This part ties a carriage to the belt that drives it, with up to 514 N along the travel in both directions. Datums are the carriage's top, its front face and its middle. The top is 104 mm long and 30.5 mm deep, with M5 threads 37.5 mm either side of the middle and 6.5 mm behind the front. A wall of the beam, 4 mm below the top, passes from 32 to 38.5 mm behind the front. The belt is 16 mm wide, centred at 61 mm; its back lies 5.6 mm below the top and is 1.5 mm thick above the teeth. From below, a toothed plate 52.7 x 30 mm clamps it with four M3 screws, 22 mm either side of the middle and 10.5 mm either side of the belt's centre. 400 are made a year.

The belt lies 54.5 mm behind the M5 screws, so 514 N also twists the bracket with 28 N m. Shared by screws 75 mm apart, that and the direct push make about 450 N each. At 6.5 N m an M5 of grade 12.9 clamps with 6.5 kN, and friction of 0.15 holds 975 N. A step 72 mm long bears on the carriage's back and keeps the bracket square.

It is milled from 6061-T6 flat bar, underside first: 5 mm thick and 96 mm long on the carriage, then an arm 60 mm wide and 8 mm thick, with 10 mm radii between. The arm passes 1 mm above the beam's wall.

Pads reach down 6.9 mm beside a belt bed 16.4 mm wide. The bed is 1.3 mm deep for a 1.5 mm belt back, so the plate squeezes the belt by 0.2 mm before it seats on the pads. The M3 threads run right through 11.9 mm.

The part in FreeCAD (millimetres):

```python
"""Belt bracket."""

import math

import FreeCAD as App
import Part
from FreeCAD import Vector

CLEAR = {2.5: 2.9, 3: 3.4, 4: 4.5, 5: 5.5, 6: 6.6}
EDGE = 0.6  # broken edges of the top
BEAM_D = 58
BEAM_Z = 16
MID_Y = BEAM_D / 2
RAIL_UP = 40
SEAT_DEPTH = 1
RAIL_Z = BEAM_Z + RAIL_UP
BLOCK_TOP = 24
BELT_W = 16
BELT_BACK = 1.5
LAND_R = 16.9
BACK_R = LAND_R + BELT_BACK
PULLEY_Z = 70
CARRIAGE_H = 76
CARRIAGE_T = 30.5
CARRIAGE_PLATE = 9
FACE_Y = SEAT_DEPTH - BLOCK_TOP - CARRIAGE_PLATE
TOP_SCREWS = [(-37.5, 6.5), (37.5, 6.5)]
BRACKET_L, BRACKET_T, BRACKET_SET, ARM_W, ARM_R = 96, 5, 0.5, 60, 10
BRACKET_Z = RAIL_Z + CARRIAGE_H / 2
BELT_Y = MID_Y - FACE_Y
CLAMP_W = 30
ARM_UNDER = -3  # clears the beam's wall
HEEL_L = 72  # the step that bears on the carriage's back ends where the arm's radii leave it 0.8 thick
BED_UNDER, BED_W = PULLEY_Z + BACK_R - BRACKET_Z, BELT_W + 0.4
PAD_UNDER = BED_UNDER - BELT_BACK + 0.2  # the clamp seats on the pads with the belt squeezed
CLAMP_SCREWS = [(i * 22, k * 10.5) for i in (-1, 1) for k in (-1, 1)]


def block(x0, x1, y0, y1, z0, z1):
    """A box between two limits on each axis."""
    return Part.makeBox(x1 - x0, y1 - y0, z1 - z0, Vector(x0, y0, z0))


def bore(d, depth, x, y):
    """A cylinder going down from the bracket's top."""
    return Part.makeCylinder(d / 2, depth, Vector(x, y, BRACKET_T - depth))


ARM_END, PAD_START = BELT_Y + CLAMP_W / 2, BELT_Y - CLAMP_W / 2
ARC_MID = ARM_R * (1 - math.sqrt(0.5))
BRACKET_HALF = [
    (BRACKET_L / 2, BRACKET_SET),
    (BRACKET_L / 2, CARRIAGE_T),
    (ARM_W / 2 + ARM_R, CARRIAGE_T),
    (ARM_W / 2 + ARC_MID, CARRIAGE_T + ARC_MID),
    (ARM_W / 2, CARRIAGE_T + ARM_R),
    (ARM_W / 2, ARM_END),
]
BRACKET_STEPS = [(0, CARRIAGE_T, 0), (CARRIAGE_T, PAD_START, ARM_UNDER), (BELT_Y - BED_W / 2, BELT_Y + BED_W / 2, BED_UNDER)]

right = [Vector(x, y, PAD_UNDER) for x, y in BRACKET_HALF]
left = [Vector(-x, y, PAD_UNDER) for x, y in BRACKET_HALF]
outline = Part.Wire([
    Part.makeLine(left[0], right[0]),
    Part.makeLine(right[0], right[1]),
    Part.makeLine(right[1], right[2]),
    Part.Arc(right[2], right[3], right[4]).toShape(),
    Part.makeLine(right[4], right[5]),
    Part.makeLine(right[5], left[5]),
    Part.makeLine(left[5], left[4]),
    Part.Arc(left[4], left[3], left[2]).toShape(),
    Part.makeLine(left[2], left[1]),
    Part.makeLine(left[1], left[0]),
])

bracket = Part.Face(outline).extrude(Vector(0, 0, BRACKET_T - PAD_UNDER))
top_edges = [e for e in bracket.Edges if e.BoundBox.ZMin > BRACKET_T - 0.01]
bracket = bracket.makeChamfer(EDGE, top_edges)

cuts = []
for y0, y1, z in BRACKET_STEPS:  # seat on the carriage, room for the beam's wall, bed of the belt
    cuts.append(block(-BRACKET_L / 2, BRACKET_L / 2, y0, y1, PAD_UNDER, z))
for x0, x1 in [(-BRACKET_L / 2, -HEEL_L / 2), (HEEL_L / 2, BRACKET_L / 2)]:
    cuts.append(block(x0, x1, 0, PAD_START, PAD_UNDER, 0))
for x, y in TOP_SCREWS:
    cuts.append(bore(CLEAR[5], BRACKET_T, x, y))
for x, y in CLAMP_SCREWS:
    cuts.append(bore(3, BRACKET_T - PAD_UNDER, x, BELT_Y + y))
for tool in cuts:
    bracket = bracket.cut(tool)

result = bracket.removeSplitter()
Part.show(result)
```
